The grinding head of a belt grinder needs a bar that slides in a pocket of the frame and is locked by hand. Datum is the pocket's mouth.

The pocket is 40.4 mm square inside. Two M10 knob studs press on the bar's left side, 45 and 150 mm inside the mouth. The head is a 12 mm plate lying against the bar's right side. It tilts on an M12 screw 145 mm in front of the mouth and is locked by a second M12 screw 55 mm behind the first, at the same height. Both screws reach 25.5 mm into the bar. To set the belt, the head moves up to 20 mm further out with both knobs still gripping.

Belt and operator push the head back with 760 N, about 100 mm to the right of the bar's axis. Grit gets into the pocket. We need 300 a year.

The bar must fill its pocket without jamming. Bright S235 bar, 40 mm square, leaves 0.4 mm of play as bought, so only its ends and holes are machined. It is oiled, because a coat of paint would use up the play and scrape off.

Length follows from the knobs. The bar starts 20 mm in front of the tilt screw and is 380 mm long, so it ends 215 mm inside the mouth. Drawn out by 20 mm, it still reaches 45 mm past the rear knob.

The two holes are 20 and 75 mm from the front end, tapped M12 right through, which gives the screws two diameters of thread. The offset push makes 76 Nm. At a hole, with about 28 mm of height left, that is about 10 MPa, so stiffness and fit decide the size. Both ends have 2 mm chamfers to lead into the pocket.

The part in OpenSCAD (millimetres):

```openscad
/*
Platen arm, the bar that carries the grinding head.

y = 0 is the bar's front end, 165 mm in front of the pocket's mouth, and y runs
back into the pocket. x (to the right) and z (up) start from the bar's axis.
*/

$fn = 96;

ARM = 40;
ARM_CHAMFER = 2;
TILT_Y = -145;
LOCK_R = 55;
PLATEN_ARM_Y = -165;
PLATEN_ARM_L = 380;
PLATEN_ARM_HOLES = [TILT_Y - PLATEN_ARM_Y, TILT_Y - PLATEN_ARM_Y + LOCK_R];
length = PLATEN_ARM_L;
places = PLATEN_ARM_HOLES;
diameter = 12;

module holes() {
    for (y = places)
        translate([0, y, 0])
            rotate([0, 90, 0])
                cylinder(d = diameter, h = 2 * ARM, center = true);
}

module bar() {
    end = ARM - 2 * ARM_CHAMFER;
    translate([0, length / 2, 0])
        hull() {
            cube([ARM, length - 2 * ARM_CHAMFER, ARM], center = true);
            cube([end, length, end], center = true);
        }
}

module arm() {
    difference() {
        bar();
        holes();
    }
}

arm();
```
